A flat ABS air duct in a robot vacuum is moulded as an open tray; this part closes it for good, airtight, against up to 3,000 Pa of suction. Measured from the axis of the round end, the tray's outline follows a 24 mm radius there and runs through (−23.6, 4.2), (−14, 56), (−14, 88), (106, 88), (106, 76) and (18.9, −14.8) mm. Its walls are 1.8 mm thick and carry a melting ridge, 0.8 mm wide and 0.4 high, for an ultrasonic weld; along the edge at y 88 the wall is missing over 115.6 mm, where the air comes in. Round this inlet a foam gasket is glued to the end faces of tray and lid, and seals against the dust cartridge; it reaches 2 mm above the rim. Inside, the tray is 9.7 mm deep. Above the rim there are 3 mm up to the next part. The yearly quantity is 60,000.

An ultrasonic weld wants the same plastic on both sides, so the lid is ABS like the tray, injection moulded in a plain two-plate mould. It follows the tray's outline and is 1.6 mm thick, which leaves 1.4 mm under the part above.

Under it runs a tongue, 1 mm deep and about 1.3 mm wide, 0.1 mm inside the tray's walls. It locates the lid while the ridge melts, so the weld needs no precise nest. The tongue stops at the air inlet, where it would stand in the flow.

The outline covers about 90 cm², so full suction draws the lid down with 0.003 × 9,000 = 27 N. The weld carries this on three sides. Over the inlet the edge is free, and this is the weak place: without a prop, the lid is too limp there. A strip of it 1 mm wide, in ABS of 2,200 N/mm², sags 5 × 0.003 × 115.6⁴ / (384 × 2,200 × 0.341) = 9.3 mm if its ends only rest on the walls, and a fifth of that, 1.9 mm, if they are held rigid. Either is more than the edge's own height of 1.6 mm, so the gasket on a plain lid can't be relied on to seal.

So the lid has a prop under the middle of this edge: a rib 1.2 mm thick at its root and 9.5 mm high, which ends 0.2 mm above the tray's floor so that the weld can close, and runs with the flow from y 77 to 87 at x 46. The suction pulls the tray's floor up against it as it draws the lid down. The rib halves the span, which cuts the 9.3 mm to a sixteenth, 0.6 mm; with the gap of 0.2 mm under the rib that makes 0.8 mm, half the edge's height. The sag at full suction still has to be tested.

The model, in FreeCAD:

```python
"""Duct lid, placed as in the robot: z is up, the tray's rim lies at z 62, and the axis of its round end at x -46, y -26."""

import math
import FreeCAD as App
import Part
from FreeCAD import Vector

THIN = 1.8
DRAFT = 0.7
FAN = (-46, -26)
DUCT_W = 60
DUCT_TOP = 62
NOSE_Y = 62


def sin(a):
    return math.sin(math.radians(a))


def cos(a):
    return math.cos(math.radians(a))


def spun(point, angle, about=(0, 0)):
    u, v = point[0] - about[0], point[1] - about[1]
    return about[0] + u * cos(angle) - v * sin(angle), about[1] + u * sin(angle) + v * cos(angle)


def block(x0, x1, y0, y1, z0, z1, taper=DRAFT):
    wires = []
    for z in (z0, z1):
        d = abs(z - z0) * math.tan(math.radians(taper))
        a, b = Vector(x0 + d, y0 + d, z), Vector(x1 - d, y0 + d, z)
        c, e = Vector(x1 - d, y1 - d, z), Vector(x0 + d, y1 - d, z)
        wires.append(Part.makePolygon([a, b, c, e, a]))
    return Part.makeLoft(wires, True, True)


def side(p, q):
    """Direction of the outward normal of the side from p to q, and the side's distance from the fan's axis."""
    normal = math.degrees(math.atan2(p[0] - q[0], q[1] - p[1]))
    return normal, (p[0] - FAN[0]) * cos(normal) + (p[1] - FAN[1]) * sin(normal)


def duct(z0, z1, taper, grow=0.0):
    x, y = FAN
    left, left_distance = side((-DUCT_W, 30), spun((x - 24, y), -10, FAN))
    right, right_distance = side(spun((x + 24, y), -38, FAN), (DUCT_W, 50))

    # the round end runs from the left side to the right one
    start = left - math.degrees(math.acos((left_distance + grow) / (24 + grow)))
    end = right + math.degrees(math.acos((right_distance + grow) / (24 + grow)))

    wires = []
    for z in (z0, z1):
        g = grow - abs(z - z0) * math.tan(math.radians(taper))
        r, w = 24 + g, DUCT_W + g
        p = Vector(x + r * cos(start), y + r * sin(start), z)
        q = Vector(x + r * cos(end), y + r * sin(end), z)
        sides = Part.makePolygon([
            q,
            Vector(w, q.y - (w - q.x) * cos(right) / sin(right), z),
            Vector(w, NOSE_Y + g, z),
            Vector(-w, NOSE_Y + g, z),
            Vector(-w, p.y - (-w - p.x) * cos(left) / sin(left), z),
            p,
        ])
        arc = Part.makeCircle(r, Vector(x, y, z), Vector(0, 0, 1), start, end + 360)
        wires.append(Part.Wire(sides.Edges + [arc]))
    return Part.makeLoft(wires, True, True)


lid = duct(DUCT_TOP, DUCT_TOP + 1.6, 2)
lid = lid.fuse(duct(DUCT_TOP + 0.5, DUCT_TOP - 1, 2, -THIN - 0.1))  # tongue that locates it for welding
lid = lid.cut(duct(DUCT_TOP - 1.1, DUCT_TOP, 2, -THIN - 1.4))
lid = lid.cut(block(-DUCT_W + 3.4, DUCT_W - 3.4, NOSE_Y - 6, NOSE_Y + 2, DUCT_TOP - 1.1, DUCT_TOP, 2))
lid = lid.removeSplitter()
lid = lid.fuse(block(-0.6, 0.6, NOSE_Y - 11, NOSE_Y - 1, DUCT_TOP + 0.5, DUCT_TOP - 9.5))  # props the free edge over the inlet; it ends 0.2 above the tray's floor

result = lid.removeSplitter()
Part.show(result)
```
